- Keeps a torsion spring centred on a leg joint, and stops it from rubbing on metal or rattling when the robot lands.
- Inside: a fixed aluminium spacer tube, 12 mm in outside diameter, on the joint's axis.
- Outside: the spring's coil. Its inside diameter is 35.8 mm with the robot standing and shrinks to 35.0 when the leg is folded. The sleeve must never be gripped.
- Ends: two nylon bearing bosses, 54 mm apart.
- The spring shifts and turns slightly at every stroke; there is no lubrication.
- It goes into the spring before both are put between the bosses, and the tube is then pushed through.
- 10 a year.

Spring steel slides on this piece dry, at every stroke, so it is acetal, which needs no grease.

The outside is 32 mm. With the coil wound down to 35.0 mm, 1.5 mm stays free all round, so the sleeve centres the spring without being gripped.

The bore is 12.5 mm on a 12 mm tube: loose enough to turn with the spring. A 0.5 mm lead-in at each end guides the tube as it is pushed in blind between the bosses.

At 53 mm long it leaves 1 mm of end play in the 54 mm gap, and still supports the coil over its full length. The outer edges have 1 mm chamfers, so that it slips into the coil without catching a turn.

It is a plain round piece, faced and drilled from both ends on the lathe.

The model, in build123d:

```python
"""Spring sleeve."""

from build123d import *

LEAD_IN = 0.5
SLEEVE, SLEEVE_EDGE = (12.5, 32, 53), 1  # bore, outside, length


def outline(points):
    """A face from its corners, each with or without a radius."""
    with BuildSketch() as face:
        with BuildLine():
            Polyline(*[p[:2] for p in points], close=True)
        make_face()
        for x, y, r in (p for p in points if len(p) > 2):
            fillet(face.vertices().sort_by_distance((x, y, 0))[0], r)
    return face.sketch


def turned(profile, mode=Mode.ADD, plane=Plane.XY):
    """A profile of (diameter, height) turned about the plane's normal."""
    section = plane * Plane.XZ.location * outline([(p[0] / 2, *p[1:]) for p in profile])
    revolve(section, Axis(plane.origin, plane.z_dir), mode=mode)


def tube(bore, outside, long, edge=0.3, lead=LEAD_IN):
    mouth = bore + 2 * lead
    with BuildPart() as piece:
        turned([(bore, lead), (mouth, 0), (outside - 2 * edge, 0), (outside, edge), (outside, long - edge), (outside - 2 * edge, long), (mouth, long), (bore, long - lead)])
    return piece.part


result = tube(*SLEEVE, SLEEVE_EDGE)
```
